This part closes the lower end of a 24 kV connector's earthed skin, where a busbar enters. Heights run up from its lower face, on the leg's axis.

- Upper neighbour: the skin's leg, a rubber tube 110 mm outside and 105 mm inside, whose end stands at 68 mm. The two are joined for good and must conduct across the joint.
- Busbar side: a rubber sleeve on the bar, 71.5 mm across at the lower face and narrowing by 0.9° a side. Its lowest 18 mm conduct and must be pressed against this part.
- Insulation is injected inside after joining. It must fill the space up to the 105 mm tube, and its bore carries on the line of this part's bore.
- Earth lead: M5 screw and ring lug.
- Current: under 1 mA of charging current.
- Room: 135 mm across.
- Quantity: 12,000 a year.

Conductive EPDM suits all three contacts: it cements to the rubber leg, cures to the insulation and squeezes the sleeve. It is injection moulded over two cores that meet where neck and funnel join.

- The collar is 122 mm across and overlaps the leg by 44 mm with a 0.1 mm line of conductive rubber cement. That gives π × 110 × 44 = 15,200 mm² for bonding and for the earth path. Plain rubber cement would insulate and leave the leg unearthed.
- The neck's bore is 68 mm at the face, 3.5 mm under the sleeve, and follows its taper. The wall there is 5 mm.
- Above 28 mm the inside opens as a funnel from 72 to 105 mm, so the insulation runs smoothly into the leg.
- The earthing eye is 5 mm thick with a 5.5 mm hole for the M5 screw. It lies in the mould's parting plane, so it needs no slide of its own.
- Two small grooves in the neck let air out as the insulation fills.

The model, in CadQuery:

```python
"""Tail screen."""

import cadquery as cq

LEG_D = 110
EDGE_R = 1
VENT_D = 3.5
SEAM_W, SEAM_H = 0.8, 0.25  # mould seam
WALL, LEG_Z = 2.5, 68
NECK_D, NECK_H, NECK_R, TAPER_D = 78, 24, 12, 114
COLLAR_D, COLLAR_Z, COLLAR_TOP, COLLAR_CHAMFER = 122, 62, 112, 5
EYE_X, EYE_Z, EYE_RIM, EYE_D = -52, 30, 6, 5.5
EYE_T, FUNNEL_Z, FUNNEL_D, BORE_D, GLUE_LINE = 5, 28, 72, 68, 0.1
CHAMBER_D = 62
CHAMBER_Z = 195


def half_section(*corners):
    """A sketch to revolve about z, through (radius, z) corners; a third number rounds that corner."""
    points = [corner[:2] for corner in corners]
    outline = cq.Sketch().polygon(points + points[:1])
    for r, z, radius in (corner for corner in corners if len(corner) == 3):
        outline = outline.vertices(cq.selectors.NearestToPointSelector((r, z, 0))).fillet(radius).reset()
    return outline


def turned(profile):
    """A half section revolved about z."""
    return cq.Workplane("XZ").placeSketch(profile).revolve(360, (0, 0, 0), (0, 1, 0))


def vents():
    """Two grooves through the neck, by which air leaves as the insulation is injected."""
    return cq.Workplane("XY").rarray(1, BORE_D - 1, 1, 2).circle(VENT_D / 2).extrude(FUNNEL_Z + VENT_D)


def leg_mandrel():
    """The tapered room for the sleeve on the bar, which runs on up the leg."""
    return turned(half_section((0, 0), (BORE_D / 2, 0), (CHAMBER_D / 2, CHAMBER_Z), (0, CHAMBER_Z)))


def tail_room():
    """The funnel inside the taper, which the insulation fills."""
    return turned(half_section((0, FUNNEL_Z), (FUNNEL_D / 2, FUNNEL_Z), (LEG_D / 2 - WALL, LEG_Z), (0, LEG_Z)))


def seam(profile):
    """The fine ridge along a half section, on both sides, where the mould's halves meet."""
    ridge = cq.Workplane("XZ", origin=(SEAM_H, 0, 0)).placeSketch(profile).extrude(SEAM_W / 2, both=True)
    return ridge.mirror("YZ", union=True)


profile = half_section((0, 0), (NECK_D / 2, 0, EDGE_R), (NECK_D / 2, NECK_H, NECK_R), (TAPER_D / 2, COLLAR_Z),
                       (COLLAR_D / 2, COLLAR_Z, EDGE_R), (COLLAR_D / 2, COLLAR_TOP - COLLAR_CHAMFER),
                       (COLLAR_D / 2 - COLLAR_CHAMFER, COLLAR_TOP), (0, COLLAR_TOP))

# earthing eye; the fitter adds an M5 screw and the earth lead
eye = (
    cq.Workplane("XY", origin=(EYE_X - EYE_RIM, 0, EYE_Z - EYE_RIM))
    .box(NECK_D / 2, EYE_T, LEG_Z - EYE_Z + EYE_RIM / 2, centered=(False, True, False))
    .edges("|Y").fillet(EDGE_R)
    .cut(cq.Workplane("XZ", origin=(EYE_X, 0, EYE_Z)).circle(EYE_D / 2).extrude(EYE_T, both=True))
)

leg = cq.Workplane("XY", origin=(0, 0, LEG_Z)).circle(LEG_D / 2 + GLUE_LINE).extrude(COLLAR_TOP - LEG_Z)

tail = (
    turned(profile)
    .union(seam(profile))
    .union(eye)
    .cut(leg)
    .cut(tail_room())
    .cut(leg_mandrel())
)
tail = tail.faces("<Z").edges(cq.selectors.RadiusNthSelector(0)).fillet(EDGE_R)

result = tail.cut(vents())
```
